Design the front end of a small stepper motor, which is also its NEMA 11 mounting face: four M2.5 threads on a 23 mm square, and a pilot of 22 mm (0 to -0.05), 2 high. Taking the stator stack's front face as zero, a ball bearing of 14 mm outside diameter lies from -0.95 to 3.05 mm. On it sits a wave washer 13.7 across and 0.41 high as fitted, pressed by a tubular guide with an M14 × 0.75 thread, which sets the preload of 40 N and is locked by a nut on the pilot's end. The stack has a 16 mm honed bore and runs 0.07 mm from its rotor. Winding ends fill an octagonal ring, 17.2 mm inside, 25 across and 3.6 high. M2.5 tie screws come from behind on the same 23 mm square and reach 3.05 mm in. The guide brings 133 N axially, or 15 N sideways 33 mm beyond the pilot. Yearly need: 3,000.

Everything that must be coaxial is turned on one casting: the 15.99 mm spigot in the stator's bore, the 14.01 mm bearing seat inside it, the 21.98 mm pilot and the guide's thread. A380 die-casting suits the volume and forms the 25.7 mm octagonal winding room.

The bell is 7.45 mm high to its face. Its four M2.5 threads run right through, so the tie screws enter from behind and the mounting screws from the front, in the same holes.

The seat runs on 0.3 mm past the washer and centres it. Beyond it, a 14.3 mm relief ends the M14 thread. The washer is dropped in through the seat and lies in this relief during assembly; a ramp leads it back into the seat as the guide pushes. The thread is 4.2 mm long, over five turns.

CAD program (build123d, mm):

```python
"""Front bell. The rim lies on z = 0, the NEMA 11 face at z = FRONT_H."""

import math
from build123d import *

LEAD_IN = 0.3
FRAME = 28.1  # across the bells at their rims
FRAME_R = 1.6
BODY_L = 45
HOLE_PITCH = 23  # NEMA 11
FACE_THREAD = 2.5
PILOT_D = 21.98  # NEMA 11: 22, 0 to -0.05
PILOT_H = 2
REAR_H = 6.4
BELL_DRAFT = 1.5
CORE_DRAFT, CAST_R = 3, 0.6  # inside the bells
BELL_ROOM, BELL_ROOM_R = 25.7, 2  # octagon round the end turns
FRONT_FLOOR = 3
HUB_D = 16.7  # as cast, at the rim
SPIGOT_D, SPIGOT_H = 15.99, 1.5  # centres each bell in the stator's honed bore
SHEET = 0.35
STATOR_SHEETS = 89
POLES = 8
STACK_L = STATOR_SHEETS * SHEET
FRONT_Z = REAR_H + STACK_L
FRONT_H = BODY_L - FRONT_Z
BELL_TOP = FRONT_H + PILOT_H
BEARING_W = 4
SEAT_D = 14.01
FRONT_BEARING_Z = 36.6
WASHER_H = 0.41
SLEEVE_D = 14
SLEEVE_RELIEF_W = 1.5
BELL_RELIEF_D, BELL_RELIEF_RAMP = 14.3, 0.5  # its ramp leads the wave washer into the seat
SEAT_OVER = 0.3  # the front bell's seat runs on so far past the wave washer, and centres it
SLEEVE_Z = FRONT_BEARING_Z + BEARING_W + WASHER_H
BELL_SEAT_TOP = SLEEVE_Z - FRONT_Z + SEAT_OVER
BELL_THREAD_Z = BELL_SEAT_TOP + SLEEVE_RELIEF_W
ON_FLOOR = (Align.CENTER, Align.CENTER, Align.MIN)
HANGING = (Align.CENTER, Align.CENTER, Align.MAX)


def tan(degrees):
    return math.tan(math.radians(degrees))


def half_section(*points):
    """The section of a turned shape, from (diameter, z) pairs."""
    return Plane.XZ * Face(Wire.make_polygon([(d / 2, z) for d, z in points]))


def octagon(across, radius):
    with BuildSketch() as outline:
        RegularPolygon(across / 2, POLES, major_radius=False, rotation=180 / POLES)
        fillet(outline.vertices(), radius)
    return outline.sketch


def rims(part, diameter, z):
    """The circular edges of that diameter at that height."""
    return [e for e in part.edges().filter_by(GeomType.CIRCLE) if abs(2 * e.radius - diameter) < 1e-3 and abs(e.arc_center.Z - z) < 1e-3]


def bell_outside(height):
    """A bell's drafted outside, from its rim on z = 0 up to its closed face."""
    with BuildPart() as outside:
        with BuildSketch():
            RectangleRounded(FRAME, FRAME, FRAME_R)
        extrude(amount=height, taper=BELL_DRAFT)
    return outside.part


def bell_room(depth):
    """The room for the end turns, between a bell's wall and its hub."""
    with BuildPart() as room:
        extrude(octagon(BELL_ROOM, BELL_ROOM_R), amount=depth, taper=CORE_DRAFT)
        Cone(HUB_D / 2, HUB_D / 2 + depth * tan(CORE_DRAFT), depth, align=ON_FLOOR, mode=Mode.SUBTRACT)
        fillet(room.faces().sort_by(Axis.Z)[-1].edges(), CAST_R)
    return room.part


def bell_spigot():
    with BuildPart() as spigot:
        Cylinder(SPIGOT_D / 2, SPIGOT_H, align=HANGING)
        chamfer(rims(spigot, SPIGOT_D, -SPIGOT_H), LEAD_IN)
    return spigot.part


with BuildPart() as bell:
    add(bell_outside(FRONT_H))
    add(bell_room(FRONT_H - FRONT_FLOOR), mode=Mode.SUBTRACT)
    add(bell_spigot())
    with Locations((0, 0, FRONT_H)):
        Cylinder(PILOT_D / 2, PILOT_H, align=ON_FLOOR)
    chamfer(rims(bell, PILOT_D, BELL_TOP), LEAD_IN)
    # Bearing seat, thread relief and the sleeve's thread
    revolve(half_section((0, -SPIGOT_H), (SEAT_D + 2 * LEAD_IN, -SPIGOT_H), (SEAT_D, LEAD_IN - SPIGOT_H), (SEAT_D, BELL_SEAT_TOP), (BELL_RELIEF_D, BELL_SEAT_TOP + BELL_RELIEF_RAMP),
                         (BELL_RELIEF_D, BELL_THREAD_Z), (SLEEVE_D, BELL_THREAD_Z), (SLEEVE_D, BELL_TOP), (0, BELL_TOP)), Axis.Z, mode=Mode.SUBTRACT)
    chamfer(rims(bell, SLEEVE_D, BELL_TOP), LEAD_IN)
    with GridLocations(HOLE_PITCH, HOLE_PITCH, 2, 2):
        Hole(FACE_THREAD / 2)

result = bell.part
```
